Two inductive switches watch the jaws of a gripper. Each needs a holder on the housing's front, and one design should fit left and right.

Origin: on the front face, midway between the two fixing threads.
- Threads: M2.5, 3.25 mm above and below the origin, one in each of two housing parts.
- Switch: smooth barrel of 4 mm, upright, with its axis 5.3 mm to the outer side and 3.5 mm in front of the face.
- Below it, a steel flag passes 8 mm under the origin. The switch must slide up and down for setting its distance, and then stay put.
- A disc turns 8.2 mm in front of the face.
- Dry workshop, only the switch's own weight to carry; 1,200 a year.

Two screws can do two jobs here. The block has a reamed 4 mm bore for the switch and a 0.4 mm slit from that bore to the opposite edge. Both fixing screws cross the slit. Tightening them fastens the block and closes the slit around the barrel, so no separate clamp screw is needed. Loosened a little, they let the switch slide.

Acetal suits this: it flexes at the slit without cracking, grips the barrel without marking it, and puts no metal around the switch. It is milled.

At 7 mm thick, the block places the bore's centre 3.5 mm from the housing and stays 1.2 mm behind the disc. It is 13 mm high, so it ends 1.5 mm above the flag. The screw heads sit in counterbores 2.2 mm deep. Top and bottom are alike, so the same piece turned over fits the other side.

The part in OpenSCAD (millimetres):

```openscad
// Sensor bracket, as it sits on the right side.
//
// The origin is the block's centre, 3.3 mm to the outer side and 3.5 mm in front of the brief's origin.
// +x points to the outer side, +y to the housing and +z up.
// PIVOT_X (the switch's axis), BRACKET_X and BRACKET_SCREW_X count from the gripper's centre line.

$fn = 96;

PIVOT_X = 28;
BRACKET_X = 26;
BRACKET_W = 13;
BRACKET_H = 13;
BRACKET_T = 7;
BRACKET_BEVEL = 1.2;
BRACKET_SCREW_X = 22.7;
BRACKET_PITCH = 6.5;
BRACKET_SCREW_D = 2.7;
BRACKET_SEAT_D = 4.8;
BRACKET_SEAT = 2.2;
SENSOR_D = 4;
SLIT_W = 0.4;  // the screws draw the slit shut
SLIT_Y = 0.6;
SIDES = [1, -1];
eps = 0.01;

module bracket_outline() {
    x = BRACKET_W / 2;
    y = BRACKET_T / 2;
    polygon([
        [-x, -y],
        [x - BRACKET_BEVEL, -y],
        [x, -y + BRACKET_BEVEL],
        [x, y],
        [-x, y]
    ]);
}

// Screw hole with its seat, from the mouth at the origin along +z.
module screw_hole() {
    translate([0, 0, -eps])
        cylinder(d = BRACKET_SCREW_D, h = BRACKET_T + 2 * eps);
    translate([0, 0, -eps])
        cylinder(d = BRACKET_SEAT_D, h = BRACKET_SEAT + eps);
}

module bracket() {
    difference() {
        linear_extrude(BRACKET_H, center = true)
            difference() {
                bracket_outline();
                translate([PIVOT_X - BRACKET_X, 0])
                    circle(d = SENSOR_D);  // 4 H7 for a smooth-barrel inductive switch
                translate([PIVOT_X - BRACKET_X - BRACKET_W, SLIT_Y - SLIT_W / 2])
                    square([BRACKET_W, SLIT_W]);
            }
        for (s = SIDES)
            translate([BRACKET_SCREW_X - BRACKET_X, -BRACKET_T / 2, s * BRACKET_PITCH / 2])
                rotate([-90, 0, 0])
                    screw_hole();
    }
}

bracket();
```
